The solar cell on our toy beetle's back needs a window that lets the sun in and keeps fingers off.

It sits on an egg-shaped flat, 32.5 mm long and 22.6 mm wide, which rises 7.5° toward the head. With x forward from the waist groove and y to the left, the flat has 1.7 mm holes at (−3, 0), (−32.6, 0), (−15.8, −9.5) and (−21, 9.9). They run along the body's vertical, not square to the flat, and are at least 2.5 mm deep. Inside the flat is the cell's recess, 25.4 × 15.6 mm, centred at x −18. Nothing in it comes closer than 0.8 mm to the plane of the flat.

A child may pry at the window with 67 N, and it will be knocked in play. Keep its top within 5 mm of the flat. Quantity: 200,000 a year.

Light and knocks settle the material: clear PC, which is tougher than clear polystyrene, from a polished mould parted at the rim.

The rim follows the flat's contour at 99% of its size, so it stays just inside the edge. The crown rises 2.7 mm. A hollow 1.5 mm deep leaves a wall of about 1.2 mm at the top. Its mouth is 80% of the contour, about 26 × 18.1 mm. No part of the dome dips below the flat over the recess, so the 0.8 mm gap to the cell's parts is kept.

Four pins of 1.5 mm reach 2.4 mm into the holes, with 0.2 mm of play for glue. They run along the body's vertical, which is also the mould's draw. Together they offer 4 × π × 1.5 × 2.4 = 45 mm², so a straight 67 N pull shears the glue at 1.5 MPa. Prying at one edge loads the nearest pin more and needs a test.

The part in CadQuery (millimetres):

```python
"""Dome."""

import math
import cadquery as cq

PLAY = 0.2  # in glued and loose fits: twice what a moulding strays
LEAD_IN = 0.3
DECK = (-34, 5, -1.5, 9.3, 11, 0.18, 2.4, 2.9)  # the flat on the back that carries the dome
DOME_RIM = [(0.99, 0), (0.98, 0.8)]
DOME_CROWN = [DOME_RIM[-1], (0.8, 1.55), (0.61, 2.1), (0.42, 2.45), (0.23, 2.64), (0.04, 2.7)]
DOME_ROOM = [(0.8, 0), (0.61, 0.8), (0.42, 1.25), (0.23, 1.45), (0.04, 1.5)]
DOME_PINS = [(-3, 0), (-32.6, 0), (-15.8, -9.5), (-21, 9.9)]  # the side pins are staggered
DOME_HOLE, DOME_PIN_LENGTH = 1.7, 2.4
DECK_SLOPE = (DECK[3] - DECK[1]) / (DECK[2] - DECK[0])


def deck(x):
    """The height of the deck at x."""
    return DECK[1] + (x - DECK[0]) * DECK_SLOPE


def egg(turn, rear, z_rear, front, z_front, half, taper, full_rear, full_front):
    """The point of an egg-shaped contour that lies so many degrees round from its rear; a fullness of 2 is an ellipse, 5 nearly square."""
    c, s = -math.cos(math.radians(turn)), -math.sin(math.radians(turn))
    n = full_front if c > 0 else full_rear
    r = (abs(c) ** n + abs(s) ** n) ** (-1 / n)
    along = (1 + c * r) / 2
    return cq.Vector(
        rear + (front - rear) * along,
        half * s * r * (1 - taper * c * r),
        z_rear + (z_front - z_rear) * along,
    )


def contour(*row, count=32):
    points = [egg(360 * k / count, *row) for k in range(count)]
    edge = cq.Edge.makeSpline(points, periodic=True, parameters=list(range(count + 1)))
    return cq.Wire.assembleEdges([edge])


def dome_contours(rows):
    """The deck's contour, shrunk toward its middle and lifted."""
    x, z, run, rise = (DECK[0] + DECK[2]) / 2, (DECK[1] + DECK[3]) / 2, (DECK[2] - DECK[0]) / 2, (DECK[3] - DECK[1]) / 2
    return [contour(x - run * f, z - rise * f + h, x + run * f, z + rise * f + h, DECK[4] * f, *DECK[5:]) for f, h in rows]


def dome_loft(rows):
    return cq.Workplane(obj=cq.Solid.makeLoft(dome_contours(rows)))


def make_dome():
    dome = dome_loft(DOME_RIM).union(dome_loft(DOME_CROWN)).cut(dome_loft(DOME_ROOM))
    for x, y in DOME_PINS:
        pin = (
            cq.Workplane("XY", origin=(x, y, deck(x) - DOME_PIN_LENGTH))
            .circle((DOME_HOLE - PLAY) / 2)
            .extrude(DOME_PIN_LENGTH + 0.4)
            .faces("<Z")
            .edges()
            .chamfer(LEAD_IN)
        )
        dome = dome.union(pin)
    return dome


result = make_dome()
```
